This housing surrounds a pulsing rubber tube inside a pool cleaner's barrel. Stations run up the common axis from the start of the barrel's straight part.

Rubber tube: its 44 mm mouth flange stops at station 2.5. Above it three ridges, 40.4 across, sit at 5.5, 9.5 and 13.5 and must seal. The rest, up to 37.8 across, goes in and out through the mouth when owners change it.

Barrel: bore 67 at station 33, 68.3 at 97.5. Three ribs at 120° reach in to radius 26.9 at station 33, 3.6 wide, and end at 97.5 as a seat. The suction inlet lies below station 20; openings to the pool start at 44. The two must be parted.

Above the seat, a 62 x 3 O-ring is pressed down from station 102.5. An outer pipe, 50 across, is joined permanently from 105 to 118.

Suction inside reaches 0.4 bar. Chlorinated water; 60,000 a year.

The permanent joint with the pipe settles the material: ASA can be solvent-cemented, so a plain socket, 50.1 mm across and 13 mm deep, does without threads or seals.

The throat is about 38.5 mm across. It squeezes the rubber's ridges by some 0.9 mm all round, which seals and holds the tube, yet lets its 37.8 mm part through. Behind it the housing widens to about 49 mm inside, so the tube can move. The wall is 2.3 mm; 0.4 bar from outside stresses it by 0.04 x 27 / 2.3 = 0.5 N/mm².

A baffle, 66.2 mm across and 2 mm thick, stands at station 33, between the inlet and the pool openings. It clears the bore by about 0.4 mm, so it leaks a little but slides in by hand. Three notches in it run on the barrel's ribs and stop the housing turning. A flange, 67.4 mm across and 2.5 mm thick, sits on the rib ends and gives the O-ring its face.

CAD program (CadQuery, mm):

```python
"""Chamber."""

import math
import cadquery as cq

WALL, PLAY = 2.5, 0.3
DRAFT, TAPER = 0.7, 0.07  # degrees; mm each way on a short bore
GUIDES, GUIDE_T, GUIDE_R, SEAT_S = 3, 2.4, 27.5, 97.5
MOUTH_S = 2.5
THROAT_R, SNOUT_R, CHAMBER_R, CHAMBER_TOP_S = 19.3, 21.5, 27, 118
CHAMBER_HEAD_R, CHAMBER_FLANGE_R = 27.8, 33.7
BAFFLE_R, BAFFLE_S, BAFFLE_T = 33.1, 33, 2
BELL_R = 25
BELL_S = 105
CEMENT = 0.05  # the gap in a solvent-welded socket


def lean(depth, degrees=DRAFT):
    return depth * math.tan(math.radians(degrees))


def turned(points, rounds=()):
    """A solid of revolution through (radius, height) points; rounds are (point's index, radius)."""
    section = cq.Sketch().polygon(points + points[:1])
    for k, radius in rounds:
        corner = cq.selectors.NearestToPointSelector((*points[k], 0))
        section = section.reset().vertices(corner).fillet(radius)
    return cq.Workplane("XZ").placeSketch(section.reset()).revolve(360, (0, 0, 0), (0, 1, 0))


def make_chamber():
    """The baffle shuts the barrel below its openings to the pool, and its notches run on the barrel's ribs, which keep the housing from turning."""
    top, flange, socket = CHAMBER_TOP_S, SEAT_S + WALL, BELL_R + CEMENT
    baffle = turned([(SNOUT_R + 0.8, BAFFLE_S), (BAFFLE_R - 0.6, BAFFLE_S), (BAFFLE_R, BAFFLE_S + 0.8), (BAFFLE_R, BAFFLE_S + BAFFLE_T), (SNOUT_R + 0.8, BAFFLE_S + BAFFLE_T + 0.3)])
    more = lean(SEAT_S - BAFFLE_S, 0.55) + PLAY
    notches = (
        cq.Workplane("XY", origin=(0, 0, BAFFLE_S))
        .polarArray(GUIDE_R - more, 180, 360, GUIDES)
        .rect(10, GUIDE_T + 2 * more, centered=(False, True))
        .extrude(2 * BAFFLE_T)
    )
    baffle = baffle.cut(notches)
    body = turned([(THROAT_R + 0.5, MOUTH_S), (SNOUT_R, MOUTH_S), (SNOUT_R + 0.3, 24), (CHAMBER_R - 0.5, 48), (CHAMBER_R, SEAT_S), (CHAMBER_FLANGE_R - 0.4, SEAT_S),
                   (CHAMBER_FLANGE_R, SEAT_S + 0.4), (CHAMBER_FLANGE_R, flange), (CHAMBER_HEAD_R, flange), (CHAMBER_HEAD_R - 0.2, top), (socket + 0.6, top),
                   (socket + TAPER, top - 0.7), (socket - TAPER, BELL_S - 0.5), (CHAMBER_R - 2.3, BELL_S - 1),
                   (CHAMBER_R - 2.9, 48.6), (THROAT_R + 0.1, 24.6), (THROAT_R - 0.1, MOUTH_S + 0.8)], [(2, 10), (3, 10), (14, 8), (15, 12), (4, 0.4), (8, 0.8)])
    return body.union(baffle)


result = make_chamber()
```
